This is the left flank, seen from the front, of a low carrier robot. It closes the body beside the drive wheel, lets heat and sound out, and comes off when the wheel is changed.

Lengths are from the wheel's axle, heights from the floor.

- Side frame: its face lies 3.04 mm inside the body's outer surface. M4 threads at ±490 mm (heights 55 and 160) and ±122 mm (heights 55 and 190).
- Nose covers end at ±506.9 mm. The body's top edge is at 226 mm.
- Bumper rail, flush with the body: top at 41 mm, with a gap from -92 to 92 mm at the wheel. The part must close this down to 25.65 mm.
- Frame windows of 160 × 120 mm at ±204 mm, height 125.
- Loudspeaker behind the part, 200 mm forward at height 114: 46 mm opening, M3 fixings on a 42 mm square.
- Speaker grille on the part's outer face, centred on the loudspeaker: 120 × 66 mm, 3.04 mm thick, countersunk for the four M3 screws, which go through grille and part into the loudspeaker.
- No screw head may stand proud for racks to catch.
- 200 a year.

The frame leaves 3.04 mm to the outer surface, so I use sheet of that thickness and the flank lies flush. It also lets an M4 countersunk head, which needs 2.2 mm of depth, disappear completely. In 5052 aluminium the panel weighs about 1.5 kg, light enough to hold in one hand while the eight screws go in.

The blank is 1,012.2 mm long and runs from 41.8 to 226 mm above the floor, with 0.8 mm to the noses and the rail. At the wheel a tongue 182.4 mm wide goes down through the rail's gap to the underside. With the panel off, the whole wheel well is open.

Three slots of 120 × 4 mm on each side of the wheel let air through. They lie at height 168, inside the frame's windows, where nothing blocks them. The speaker gets its 46 mm hole and four 3.4 mm screw holes, which stay plain because the screws' heads sink into the grille. It is all flat laser work with countersinks, and no bends.

CAD program (CadQuery, mm):

```python
"""Left panel."""

import cadquery as cq


def corners(across, along, centre=(0, 0)):
    return [(centre[0] + i * across / 2, centre[1] + j * along / 2) for i in (-1, 1) for j in (-1, 1)]


T_BRACKET = 1.9
T_PANEL = 3.04
T_WALL = 6.35
CLEAR = {3: 3.4, 4: 4.5, 5: 5.5, 6: 6.6, 8: 9, 10: 11}
SINK = 2.24  # ISO 10642 head diameter over thread diameter
COVER_GAP = 0.8  # gap between covers that their screws place
BASE_TOP = 32
RAIL_TOP = 41
BODY_TOP = 226
UNDERSIDE = BASE_TOP - T_WALL
WALL_Y = 505  # the nose covers end T_BRACKET further out
WHEEL_WELL_L = 184
SIDE_SCREWS = [(way * y, z) for way in (-1, 1) for y, z in ((490, 55), (490, 160), (122, 55), (122, 190))]
GRILLE_Z = 114
GRILLE_L = 120
GRILLE_Y = -200
SPEAKER_CUT = 46
SPEAKER_PITCH = 42
NOSE_Y = -WALL_Y - T_BRACKET

SPEAKER_SCREWS = corners(SPEAKER_PITCH, SPEAKER_PITCH, (-GRILLE_Y, GRILLE_Z))
speaker = True

wheel_well = cq.Workplane("XY", origin=(0, UNDERSIDE, 0)).box(
    WHEEL_WELL_L - 2 * COVER_GAP, BODY_TOP - UNDERSIDE, T_PANEL, centered=(True, False, False)
)  # closes the wheel well

panel = (
    cq.Workplane("XY", origin=(0, RAIL_TOP + COVER_GAP, 0))
    .box(-2 * (NOSE_Y + COVER_GAP), BODY_TOP - RAIL_TOP - COVER_GAP, T_PANEL, centered=(True, False, False))
    .union(wheel_well)
)

if speaker:
    panel = (
        panel.faces(">Z")
        .workplane(origin=(0, 0, T_PANEL))
        .pushPoints([(-GRILLE_Y, GRILLE_Z)])
        .hole(SPEAKER_CUT)
        .faces(">Z")
        .workplane(origin=(0, 0, T_PANEL))
        .pushPoints(SPEAKER_SCREWS)
        .hole(CLEAR[3])
    )

panel = (
    panel.faces(">Z")
    .workplane(origin=(0, 0, T_PANEL))
    .pushPoints([(way * GRILLE_Y, 168 + row * 9) for way in (-1, 1) for row in (-1, 0, 1)])
    .slot2D(GRILLE_L, 4)
    .cutThruAll()  # vents
    .faces(">Z")
    .workplane(origin=(0, 0, T_PANEL))
    .pushPoints(SIDE_SCREWS)
    .cskHole(CLEAR[4], SINK * 4, 90)
)

result = panel
```
